- Anchors the fixed end of one lifting chain at the top of a truck's mast, and lets the hoses beside the chain pass.
- It sits in the corner between a cross beam and a side plate of the frame; both are steel.
- Datum: the beam's front face and the side plate's inner face.
- Chain: M16 threaded anchor with nuts, upright, 21 mm ahead of the beam and 107 mm from the side plate. It pulls up with 13 kN.
- Hoses, upright, also 21 mm ahead of the beam: two of 11 mm, at 134.75 and 149.25 mm from the side plate, and one of 17 mm at 166.75 mm. On the other side of the truck two 8 mm cables take the 17 mm hose's place, 25.5 mm ahead of the beam, at 162.75 and 170.75 mm.
- Moving mast parts pass 81 mm ahead of the beam.
- 400 a year, used left and right.

With steel on two sides of the corner, a flat plate can be welded along both edges and needs no rib. It is laser cut from 25 mm S355, 50 x 194.5 mm.

The chain pulls only 21 mm from the beam: 13 x 21 = 273 N·m. Counting just the 127 mm of root between the hose slot and the side plate, the stress is 21 MPa.

The anchor goes through a 17.5 mm hole, and the chain's pull presses its lower nut against the plate. The hoses share one slot of 22 x 52 mm, with at least 2.5 mm round them. Its corners are rounded to 6 mm.

The plate ends 31 mm short of the moving parts. It is flat and has no countersinks, so turning it over makes it fit the other side.

The model, in FreeCAD:

```python
"""Chain lug. Anchors a main chain and leads the hoses, on the top beam.

x points ahead and y to the side plate, both from the truck's origin: the beam's front face is at x = 745,
the side plate's inner face at y = 389.5. z = 0 is the underside, as drawn for one side.
"""

import FreeCAD as App
import Part
from FreeCAD import Vector

LEG_SECTION = (160, 60, 20)  # the outer mast rail, a channel: depth, flange, wall
OUTER_Y = 389.5
NEST_GAP = 5
MIDDLE_SECTION = (150, 40, 15)
MIDDLE_Y = OUTER_Y - LEG_SECTION[1] - NEST_GAP - MIDDLE_SECTION[1]
BEAM_AT = (710, 2224)
BEAM_SECTION = (70, 100, 8, 14)
TIE_T = 25
CHEEK_T = 20
CHEEK_Y = MIDDLE_Y + MIDDLE_SECTION[1] - CHEEK_T
MAIN_SHEAVE_AT = (830, 2785)
SHEAVE_TREAD_D = 110
CHAIN_D = 18
CHAIN_Z = 22
HOSE_ZS = (49.75, 64.25, 81.75)
CHAIN_R = (SHEAVE_TREAD_D + CHAIN_D) / 2
MAIN_CHAIN_Y = CHEEK_Y - CHAIN_Z
CLEAR = {3: 3.4, 4: 4.5, 5: 5.5, 6: 6.6, 8: 9, 10: 11, 12: 13.5, 16: 17.5, 20: 22}


def block(x0, x1, y0, y1, z0, z1):
    return Part.makeBox(x1 - x0, y1 - y0, z1 - z0, Vector(x0, y0, z0))


def upright_edges(shape, z):
    """The edges of a block whose middle is at height z."""
    return [e for e in shape.Edges if abs(e.CenterOfMass.z - z) < 1e-3]


def hole(diameter, x, y, z0=-1, z1=200):
    return Part.makeCylinder(diameter / 2, z1 - z0, Vector(x, y, z0))


x = MAIN_SHEAVE_AT[0] - CHAIN_R
lug = block(BEAM_AT[0] + BEAM_SECTION[0] / 2, 795, 195, OUTER_Y, 0, TIE_T)
corner = Vector(795, 195, TIE_T / 2)
lug = lug.makeFillet(10, [e for e in lug.Edges if e.CenterOfMass.distanceToPoint(corner) < 1e-3])
lug = lug.cut(hole(CLEAR[16], x, MAIN_CHAIN_Y))
window = block(x - 11, x + 11, CHEEK_Y - HOSE_ZS[2] - 12, CHEEK_Y - HOSE_ZS[0] + 8, 0, TIE_T)
window = window.makeFillet(6, upright_edges(window, TIE_T / 2))
lug = lug.cut(window)

result = lug
Part.show(result)
```
